Equal gears link the two rollers of each cutting pair in a pasta machine, so that they turn against each other at the same speed.

- Centre distance in a pair: 15.0 mm, up to 15.1 mm once the bearings' play is taken up.
- A second pair's gears run in the same plane. The nearest axis is 18.0 mm away and must not be touched.
- A nut's corner comes within 9.3 mm of one axis, the standoff for the cover's screw within 9.2 mm of another, and the inside of the cover's wall within 9.1 mm of a third.
- Shaft: 7.9 mm, with two flats 6.4 mm apart.
- Along the shaft, measured from the step where the flats begin, a retaining clip sits at 5.9 mm.
- Torque: up to 2 N·m through one mesh, turned slowly by hand and in both directions.
- Greased once; some flour gets in.
- Four per machine, so 400,000 a year.

At 400,000 a year a gear with one outline along its axis suits pressing from powder and sintering; the teeth and the bore with its flats come out of the die finished.

Twelve teeth of module 1.25 give the 15 mm pitch circle. The tip circle is 17.5 mm, which leaves 0.5 mm to the next pair's gear and more than that to the nut, but only about 0.4 mm to the standoff and to the cover's wall. With 20° flanks the contact ratio is still about 1.3 when the centres part to 15.1 mm. The teeth are thinned for 0.15 mm of backlash, so flour and play don't bind them.

At 2 N·m the tooth force is 2/0.0075 = 267 N. Over 5.8 mm of width, with a form factor of 0.245, the root sees 267/(5.8 × 1.25 × 0.245) = 150 MPa.

The 8 mm bore with flats 6.5 mm apart slides on with 0.1 mm of play and leaves 1.9 mm of wall under the teeth. The width leaves 0.1 mm to the clip.

The model, in CadQuery:

```python
"""Cutter gear."""

from math import acos, cos, degrees, hypot, pi, radians, sin, tan
import cadquery as cq


def polar(start, length, angle):
    return start[0] + length * cos(radians(angle)), start[1] + length * sin(radians(angle))


PIN_BEARING = 8
TEETH = 12
GEAR_W = 5.8
CUTTER_GEAR = dict(module=1.25, angle=20, tip=17.5, root=11.8, backlash=0.15, bore=PIN_BEARING, flats=6.5)


def double_d(bore, flats, **_):
    flatted = cq.Workplane("XY").rect(bore + 1, flats).extrude(GEAR_W)
    return cq.Workplane("XY").circle(bore / 2).extrude(GEAR_W).intersect(flatted)


def toothed(module, angle, tip, root, backlash, **_):
    """An involute spur gear; below the involute its teeth run radially."""
    pitch = module * TEETH / 2
    base = pitch * cos(radians(angle))

    def involute(r):
        return tan(acos(base / r)) - acos(base / r)

    def flank(r):
        half = (pi * module - backlash) / (4 * pitch) + involute(pitch) - involute(r)
        return polar((0, 0), r, degrees(half))

    upper = [flank(base + (tip / 2 - base) * (k / 5) ** 2) for k in range(6)]
    lower = [(x, -y) for x, y in reversed(upper)]
    tooth = (
        cq.Workplane("XY")
        .moveTo(0, 0)
        .lineTo(*upper[0])
        .spline(upper[1:], includeCurrent=True)
        .lineTo(*lower[0])
        .spline(lower[1:], includeCurrent=True)
        .close()
        .extrude(GEAR_W)
    )

    gear = cq.Workplane("XY").circle(root / 2).extrude(GEAR_W)
    for k in range(TEETH):
        gear = gear.union(tooth.rotate((0, 0, 0), (0, 0, 1), k * 360 / TEETH))
    return (
        gear.edges("|Z")
        .filter(lambda e: abs(hypot(e.Center().x, e.Center().y) - root / 2) < 0.01)
        .fillet(0.3 * module)
    )


sizes = CUTTER_GEAR

result = toothed(**sizes).cut(double_d(**sizes))
```
